A removable guard stands out from the front of a screw feeder's cabinet. Its front and sides are one wrapped sheet, and this piece closes it from below. Positions are from the middle of the cabinet's front face.

- Wrapped sheet: 1.5 mm steel, 553 mm wide inside. The inside of its front is 117.5 mm before the cabinet, with corners of R26.5.
- Cabinet: 550 mm wide, with upright front corners of R28. The guard must not scrape its paint.
- Feed hose: 14 mm across, upright, 140 mm to the right and 27 mm before the face. It stays connected when the guard is pulled off forward.
- Load: handling only. The operator lifts the guard off by hand.
- Surroundings: dry assembly hall, guard painted as one unit.
- 150 a year.

This is a flat plate whose outline does the work. I cut it by laser from 1.5 mm DC01, the thickness of the sheet around it, weld it inside that sheet and powder coat the two together. Welded in, it also keeps the sides of the wrap from spreading.

The rear edge follows the cabinet at a distance of 1.5 mm, round the corners as well. Two narrow horns reach 13 mm back past the front face. Without them a gap would stay open on each side, where the cabinet's corner curves away from the wrap.

The hose passes through a slot 28 mm wide, which leaves 7 mm on both sides and in front of it. The slot is open toward the cabinet. A closed hole would tie the guard to the hose, which would then have to be unplugged each time.

Outline and slot have both edges broken by 0.25 mm, since hands take hold here.

CAD program (OpenSCAD, mm):

```openscad
// Guard floor. The origin is in the middle of the cabinet, 290 behind its front face, which lies at y = -290; x points right and y to the rear.

$fn = 96;

HALF_W = 275;
HALF_D = 290;
CORNER_R = 28;
PANEL_T = 1.5;
EDGE_BREAK = 0.25;  // on cut edges that a hand meets; 0.2 to 0.5 is good
GUARD_Y = -409;
GUARD_HORN = 13;
HOSE_SLOT = 28;
GUARD_PLAY = 1.5;
GUARD_X = HALF_W + GUARD_PLAY;
RAIL_X = 175;
RAIL_Y = -322;
RAIL_GAP = 0.7;
BORE_D = 11;
WELL = [-35, BORE_D / 2];
OUTLET = [RAIL_X + WELL[0], RAIL_Y - RAIL_GAP + WELL[1]];
eps = 0.01;

// A convex outline as a panel with broken edges.
module panel() {
    hull() {
        translate([0, 0, EDGE_BREAK])
            linear_extrude(PANEL_T - 2 * EDGE_BREAK) children();
        linear_extrude(PANEL_T) offset(delta = -EDGE_BREAK) children();
    }
}

// Places a child at each corner centre of a rounded rectangle and spans them.
module rounded(u0, u1, v0, v1, radius) {
    hull()
        for (u = [u0 + radius, u1 - radius], v = [v0 + radius, v1 - radius])
            translate([u, v, 0]) children();
}

// A rounded opening through the panel, flared at both faces to break its edges.
module opening(u0, u1, v0, v1, radius) {
    flare = EDGE_BREAK + eps;
    rounded(u0, u1, v0, v1, radius)
        translate([0, 0, -eps]) cylinder(r = radius, h = PANEL_T + 2 * eps);
    rounded(u0, u1, v0, v1, radius)
        translate([0, 0, -eps]) cylinder(r1 = radius + flare, r2 = radius, h = flare);
    rounded(u0, u1, v0, v1, radius)
        translate([0, 0, PANEL_T - EDGE_BREAK])
            cylinder(r1 = radius, r2 = radius + flare, h = flare);
}

module guard_outline() {
    front = GUARD_Y + PANEL_T;
    back = GUARD_HORN - HALF_D;
    r = CORNER_R - PANEL_T;
    hull() {
        for (x = [-GUARD_X + r, GUARD_X - r])
            translate([x, front + r]) circle(r);
        translate([-GUARD_X, front + r]) square([2 * GUARD_X, back - front - r]);
    }
}

// Lies inside the wrap; its horns follow the cabinet's corners.
module guard_floor() {
    half = HOSE_SLOT / 2;
    difference() {
        panel() guard_outline();
        opening(-GUARD_X, GUARD_X, -HALF_D - GUARD_PLAY, 0, CORNER_R + GUARD_PLAY);
        // slot for the feed hose
        opening(OUTLET[0] - half, OUTLET[0] + half, OUTLET[1] - half, 0, half - 1);
    }
}

guard_floor();
```
